This is the fixed part of a lifting column. Datum: its foot and its vertical axis.

- A 116 mm square tube with 12 mm corner bevels slides inside, with 3 mm between flat faces. Its seven guide pads run on tracks 20 to 44 mm either side of each face's middle; the +x side has none at y = 20 to 44 mm, where the motor is in the way.
- Eight more pads sit inside the mouth, ±32 mm from each face's middle, each on two 6 mm pegs at heights 351 and 379 mm.
- The foot plate and a top collar have M5 screws at x, y = ±58.5 mm.
- A 58 mm motor leaves through the +x side, axis at y = 24, height 35.
- A cable grommet for a 7 mm hole: +x side, y = -1, height 63.
- Grease-gun access, 20 mm: -x side, y = -7, heights 35 and 165.
- The load comes down to height 440.
- Worst load: 250 N m, pressing 5 kN on one face at the mouth.
- 24 a year.

The pads push beside the corners, so that is where the metal goes. Outside, the tube is 130 mm square with 4 mm walls; inside, a 16.5 mm bevel fills each corner and begins at 44.5 mm, just beyond the tracks. The same corners hold the screw ports for M5, tapped 18 mm deep below and 13 mm above. At the foot, 250 N m pulls two screws with 250 / (2 x 0.117) = 1.1 kN each.

Standard tube has no such corners, and milling a 405 mm deep bore is slow. I have the section extruded in 6061 and accept the die, then saw, mill, drill, tap and anodise it. At 405 mm, the tube and its collar stay below the descending load.

The motor's arch is 59 mm wide and 14 mm deep, so it passes through the thick corner as well as the wall.

CAD program (OpenSCAD, mm):

```openscad
// Outer tube.

$fn = 96;
eps = 0.01;

SIDES = [-1, 1];
M5_PITCH = 0.8;
FLOOR_T = 20;
BASE_T = 15;
COLUMN_Z = FLOOR_T + BASE_T;
OUTER_W = 130;
OUTER_L = 405;
OUTER_PORT = 58.5;
TUBE_WALL = 4;
// the thick corners reach to the pads' tracks, and the motor's arch goes through one
OUTER_CORNER = 105.5;
ARCH_DEEP = 14;
PAD_X = 32;
PEG_D = 6;
PEG_PITCH = 28;
UPPER_PEGS_Z = 400;
SPINDLE_Y = -7;
WORM_Y = 24;
WORM_Z = 70;
MOTOR_D = 58;
// with the column raised, a gun reaches the gear's nipple and the spindle through them
GREASE_PORT = 20;
GREASE_PORT_ZS = [WORM_Z, 200];
LIMIT_CABLE = [-1, 98];  // y and z where the limit switches' cable leaves the column

// A round hole, down from its mouth at the origin.
module hole(d, depth) {
    translate([0, 0, -depth]) cylinder(d = d, h = depth + eps);
}

// A square with its corners cut along x + y = diagonal.
module octagon(width, diagonal) {
    a = width / 2;
    b = diagonal - a;
    polygon([[a, -b], [a, b], [b, a], [-b, a], [-a, b], [-a, -b], [-b, -a], [b, -a]]);
}

module corner_ports() {
    for (a = SIDES, b = SIDES)
        translate([a * OUTER_PORT, b * OUTER_PORT]) children();
}

// Two guide pads on each face of a tube, each with its pair of pegs.
module peg_holes(width, z) {
    for (way = [0 : 90 : 270], x = [-PAD_X, PAD_X], side = SIDES)
        rotate([0, 0, way])
            translate([width / 2, x, z + side * PEG_PITCH / 2])
                rotate([0, 90, 0]) hole(PEG_D, 3 * TUBE_WALL);
}

module outer_tube_section() {
    difference() {
        offset(r = TUBE_WALL) square(OUTER_W - 2 * TUBE_WALL, center = true);
        octagon(OUTER_W - 2 * TUBE_WALL, OUTER_CORNER);
        corner_ports() circle(d = 5 - M5_PITCH);
    }
}

// The arch over the motor, in y and z.
module outer_notch() {
    hull()
        for (side = SIDES)
            translate([WORM_Y, side * (WORM_Z - COLUMN_Z)]) circle(d = MOTOR_D + 1);
}

difference() {
    linear_extrude(OUTER_L) outer_tube_section();

    translate([OUTER_W / 2 - ARCH_DEEP, 0, 0])
        rotate([90, 0, 90]) linear_extrude(ARCH_DEEP + eps) outer_notch();

    translate([OUTER_W / 2, LIMIT_CABLE[0], LIMIT_CABLE[1] - COLUMN_Z])
        rotate([0, 90, 0]) hole(7, TUBE_WALL + eps);

    for (z = GREASE_PORT_ZS)
        translate([-OUTER_W / 2, SPINDLE_Y, z - COLUMN_Z])
            rotate([0, -90, 0]) hole(GREASE_PORT, TUBE_WALL + eps);

    peg_holes(OUTER_W, UPPER_PEGS_Z - COLUMN_Z);

    // M5 threads at both ends
    corner_ports() mirror([0, 0, 1]) hole(5, 18);
    translate([0, 0, OUTER_L]) corner_ports() hole(5, 13);
}
```
